- One clear cover for the top of a small indoor robot; spectators look through it at the works.
- Datum: the robot's axis, and the ring on which the cover stands, 94.5 to 97 mm in radius.
- Around its foot: a thin band, 97 mm inside radius, rising 12 mm. Three M2 screws join the two, 6 mm up, at 18, 120 and 222 degrees.
- Inside: a turret drive reaching 81 mm radius up to 74 mm high, 61 mm radius up to 92 mm high, and 53 mm radius up to 99 mm high.
- Through the top: a turning shaft of 14 mm that can sway 0.8 mm.
- Above: sensors that start 134 mm up.
- Mounted in its side, 22 mm up: a switch at 168 degrees and a jack at 5 degrees, both with 6 mm threaded necks.

A single clear, deep cover suits vacuum forming: the only tool is a turned plug, where a mould would never pay back. PETG forms easily, stays clear and drills without splitting.

The crown is a half sphere of 94.5 mm radius, centred 34 mm above the foot. Below it the skirt opens by 3 degrees so that it slides off the plug. It ends at 96.4 mm radius, 0.6 mm inside the band. With a 1 mm wall, the inside is 84.5 mm in radius at 74 mm height, which clears the turret drive by more than 3 mm. The top is 128.5 mm up, below the sensors.

The hole in the crown is 20 mm, so the shaft has 3 mm all round against 0.8 mm of sway. The three screw holes are 2.4 mm. The switch and jack holes are 6.4 mm and drilled square to the sloping skirt, so that their nuts seat flat. These small holes are drilled in a jig after trimming.

CAD program (build123d, mm):

```python
"""Dome. The origin is the centre of its crown, on the robot's axis and 34 mm above the foot. The constants give heights from the floor, which is 116 mm below the foot."""

import math
from build123d import *

STATIONS = (-72, 168, 48)
LINER_TOP = 116
DOME_R, DOME_T, DOME_CENTRE_Z, DOME_DRAFT, DOME_HOLE, DOME_SCREW_Z = 94.5, 1, 150, 3, 20, 122
DOME_SCREWS = (18, 120, 222)  # the first one also joins the band's overlapping ends
SWITCH_ANGLE, JACK_ANGLE, PANEL_Z, PANEL_HOLE = STATIONS[1], 5, 138, 6.4  # in the dome's skirt; the switch is over a wheel and goes down for off
CLEAR = {2: 2.4, 2.5: 2.9, 3: 3.4, 6: 6.2, 8: 8.4}
UP = (Align.CENTER, Align.CENTER, Align.MIN)
CUT = Mode.SUBTRACT


def radial(angle, z, r=0):
    """A place on the shell whose z points outward."""
    return Rot(0, 0, angle) * Pos(r, 0, z) * Rot(0, 90, 0)


def dome_radius(z, inside=0):
    """The skirt's radius at height z."""
    draft = math.radians(DOME_DRAFT)
    return (DOME_R - inside + (DOME_CENTRE_Z - z) * math.sin(draft)) / math.cos(draft)


def dome_section(inside, foot=LINER_TOP):
    """Half of what the dome's face encloses, about the centre of its crown."""
    with BuildSketch(Plane.XZ, mode=Mode.PRIVATE) as s:
        with BuildLine():
            crown = CenterArc((0, 0), DOME_R - inside, DOME_DRAFT, 90 - DOME_DRAFT)
            Polyline(crown @ 1, (0, foot - DOME_CENTRE_Z), (dome_radius(foot, inside), foot - DOME_CENTRE_Z), crown @ 0)
        make_face()
    return s.sketch


PANEL_PLACES = [radial(a, PANEL_Z - DOME_CENTRE_Z, dome_radius(PANEL_Z)) * Rot(0, -DOME_DRAFT, 0) for a in (SWITCH_ANGLE, JACK_ANGLE)]

with BuildPart() as dome:
    revolve(dome_section(0), Axis.Z)
    revolve(dome_section(DOME_T), Axis.Z, mode=CUT)
    Cylinder(DOME_HOLE / 2, DOME_R + 1, align=UP, mode=CUT)
    with Locations(*[radial(a, DOME_SCREW_Z - DOME_CENTRE_Z, DOME_R) for a in DOME_SCREWS]):
        Cylinder(CLEAR[2] / 2, 8, mode=CUT)
    with Locations(*PANEL_PLACES):
        Cylinder(PANEL_HOLE / 2, 6, mode=CUT)

result = dome.part
```
